This piece closes a toy quadcopter's belly and guides a slide-in battery, which contact pins push outward with 4.5 N; the electronics above it need air, and 100,000 are wanted a year. With the middle of the belly opening (48.9 by 39.9 mm) and the floor as datum, the battery is 43.2 by 22.6 mm and fills heights 3.7 to 15, has a rib 1.4 mm wide and 1 mm proud on its front end at y 6.5, and carries on each long side a latch 21 mm wide; the latch's outer 2.5 mm at either end are barbs that reach y ±14 with flat undersides at 4.5, and fingers pinch the 16 mm between. The frame above gives 2.9 mm bosses ending at height 9.7, at x −17 and 19.3, y ±17, for 1.4 by 6 mm tapping screws, and beyond the battery its 4.2 mm arms lie on both axes, undersides at 12.4.

The battery slides in often and the belly gets knocked, which suits polypropylene: tough, slippery and cheap to mould.

A 0.9 mm flange with a turned-up rim fills the opening. Its edges at y ±13.4 catch the barbs by 0.6 mm. Twelve ribs about 1 mm wide guide the battery over the bay's depth, starting 0.1 mm clear at the mouth. They touch less than full walls would and are easier to keep to size.

Between the barbs, a scoop 16.4 mm wide rises to height 11.3 so that a fingertip reaches each latch. The hood over it ends at 12.2, just under the arms, and ties the bay's two ends together. The end walls are notched for the front and rear arms.

A slot for the battery's rib blocks wrong insertion. Wells sink the four screw heads, and four vents of 3 by 2.6 mm let air through the flange.

CAD program (build123d, mm):

```python
"""Battery bay."""

import math
from build123d import *

DRAFT = 1
FINE_DRAFT = 0.6
WALL = 1
PLAY = 0.2
LEAD_IN = 0.3
ROOT = 0.35
POCKET_R = 4
ARM_W = 4.2
ARM_LOW = 12.4
CLEAR = 1.7
HEAD_ROOM = 3
BOSS_D = 3.1
WELL_D = 5
SPIGOT = 0.6
BAY_SCREWS, BAY_SEAT = [(x, y) for x in (-17, 19.3) for y in (-17, 17)], 8.7
CASE = (43.2, 22.6)
CASE_R = 1.5
LATCH_W = 21
LATCH_T = 0.8
LATCH_IN = 12.4
BARB = 0.8
GRIP_W = 16
SCOOP_TOP = 11.3
INDEX_Y, INDEX = 6.5, (1, 1.4)
BAY_FLANGE, BAY_LOW, BAY_TOP, BAY_WALL, BAY_RIM, BAY_PLAY = (48.6, 39.6), 3.6, 14.4, 0.9, 3.8, 0.3
GUIDE_W, GUIDE_PLAY, END_GUIDES, SIDE_GUIDES = 1, 0.1, 9.2, (12.6, 18.6)
BAY_VENT, BAY_VENT_AT = (3, 2.6), (11.9, 16.2)


def lean(height, draft=DRAFT):
    return abs(height) * math.tan(math.radians(draft))


def level(z):
    return Plane.XY.offset(z)


def grown(size, by):
    return size[0] + 2 * by, size[1] + 2 * by


def turned(profile):
    """A solid of revolution about z from its half section, (radius, z)."""
    with BuildPart(mode=Mode.PRIVATE) as solid:
        with BuildSketch(Plane.XZ):
            Polygon(*profile, align=None)
        revolve(axis=Axis.Z)
    return solid.part


def pin(d, z0, z1, draft=DRAFT, mouth=0.0):
    """A round boss or hole, d across at z0 and narrowing toward z1; mouth: a hole's lead-in, or a boss's foot, at z0."""
    start = [(d / 2 + mouth, z0), (d / 2, z0 + math.copysign(mouth, z1 - z0))] if mouth else [(d / 2, z0)]
    return turned([(0, z0), *start, (d / 2 - lean(z1 - z0, draft), z1), (0, z1)])


def slab(size, z0, z1, radius=0.0, draft=DRAFT, edge=0.0):
    """A rectangular pad or pocket, of that size at z0 and narrowing toward z1; edge: the radius of its edges at z1."""
    with BuildPart(mode=Mode.PRIVATE) as solid:
        with BuildSketch(level(z0)):
            RectangleRounded(*size[:2], radius) if radius else Rectangle(*size[:2])
        extrude(amount=abs(z1 - z0), dir=(0, 0, math.copysign(1, z1 - z0)), taper=draft)
        if edge:
            fillet(solid.edges().group_by(Axis.Z)[-1 if z1 > z0 else 0], edge)
    return solid.part


def screw_well(seat):
    """The room for a screw's head and the driver, up to its seat."""
    return pin(HEAD_ROOM, seat, 0, -FINE_DRAFT)


def battery_room():
    return slab(grown(CASE, BAY_PLAY), BAY_LOW, BAY_TOP + 1, CASE_R, -0.5)


def scoops():
    """The room for a fingertip at each latch."""
    return slab((GRIP_W + 2 * PLAY, 2 * BAY_FLANGE[1]), SCOOP_TOP, BAY_LOW - 1, draft=-DRAFT, edge=WALL)


# Lower cover and battery bay
room, over, ledge = grown(CASE, BAY_PLAY), BAY_LOW + BAY_WALL, LATCH_IN + LATCH_T + PLAY
with BuildPart() as bay:
    add(slab(BAY_FLANGE, BAY_LOW, BAY_LOW + BAY_RIM, POCKET_R))
    add(slab(grown(BAY_FLANGE, -WALL), BAY_LOW + BAY_RIM, over, POCKET_R - WALL, edge=ROOT), mode=Mode.SUBTRACT)
    add(slab(grown(room, BAY_WALL + 0.1), over, BAY_TOP, CASE_R + BAY_WALL, 0.5))
    # A hood over each finger's scoop ties the two ends together and covers the arm's leads
    add(slab((GRIP_W + 2 * PLAY + 2 * BAY_WALL + 0.3, BAY_FLANGE[1] - 0.2), over, SCOOP_TOP + BAY_WALL, edge=WALL))
    add(battery_room(), mode=Mode.SUBTRACT)
    chamfer(bay.faces().sort_by(Axis.Z)[0].inner_wires()[0].edges(), LEAD_IN)
    # Twelve ribs guide the battery over the bay's whole depth
    guides = [Location((side * (CASE[0] / 2 + GUIDE_PLAY), k * END_GUIDES), 90 - side * 90) for side in (-1, 1) for k in (-1, 1)]
    guides += [Location((k * x, side * (CASE[1] / 2 + GUIDE_PLAY)), side * 90) for side in (-1, 1) for k in (-1, 1) for x in SIDE_GUIDES]
    with BuildPart(mode=Mode.PRIVATE) as guide:
        with BuildSketch(Plane.XZ):
            Polygon((0.3, BAY_LOW + LEAD_IN), (0.6, BAY_LOW + LEAD_IN), (0.6, BAY_TOP), (lean(BAY_TOP - over, FINE_DRAFT), BAY_TOP), (0, over), align=None)
        extrude(amount=GUIDE_W, both=True)
        add(slab((2, GUIDE_W + 0.1), BAY_LOW, BAY_TOP, draft=FINE_DRAFT), mode=Mode.INTERSECT)
    with Locations(*guides):
        add(guide.part)
    add(scoops(), mode=Mode.SUBTRACT)
    # Ways for the latches, whose barbs catch on the flange, and for the front and rear arms
    add(slab((LATCH_W + 1, 2 * (LATCH_IN + LATCH_T + BARB + 0.4)), over, BAY_TOP + 1, draft=-FINE_DRAFT), mode=Mode.SUBTRACT)
    add(slab((LATCH_W + 0.8, 2 * ledge), over, BAY_LOW, draft=-DRAFT), mode=Mode.SUBTRACT)
    add(slab((2 * BAY_FLANGE[0], ARM_W + 0.6), ARM_LOW - PLAY, BAY_TOP + 1, draft=-DRAFT), mode=Mode.SUBTRACT)
    # Vents cool the board, and let the barometer feel the air
    with GridLocations(2 * BAY_VENT_AT[0], 2 * BAY_VENT_AT[1], 2, 2):
        add(slab(BAY_VENT, over, BAY_LOW, 1, -DRAFT), mode=Mode.SUBTRACT)
    # Slot for the battery's index rib
    with Locations((-CASE[0] / 2, INDEX_Y)):
        add(slab((2 * (INDEX[0] + PLAY), INDEX[1] + 0.6), over, BAY_LOW, draft=-DRAFT), mode=Mode.SUBTRACT)
        add(slab((2 * (INDEX[0] + 0.4), INDEX[1] + 0.6), over, BAY_TOP + 1, draft=-FINE_DRAFT), mode=Mode.SUBTRACT)
    with Locations(*BAY_SCREWS):
        add(pin(WELL_D + 0.1, over, BAY_SEAT + WALL + SPIGOT, FINE_DRAFT))
        add(screw_well(BAY_SEAT), mode=Mode.SUBTRACT)
        add(pin(BOSS_D + PLAY, BAY_SEAT + WALL + SPIGOT, BAY_SEAT + WALL, 5), mode=Mode.SUBTRACT)
        add(pin(CLEAR, BAY_SEAT + WALL, BAY_SEAT, 0), mode=Mode.SUBTRACT)

result = bay.part
```
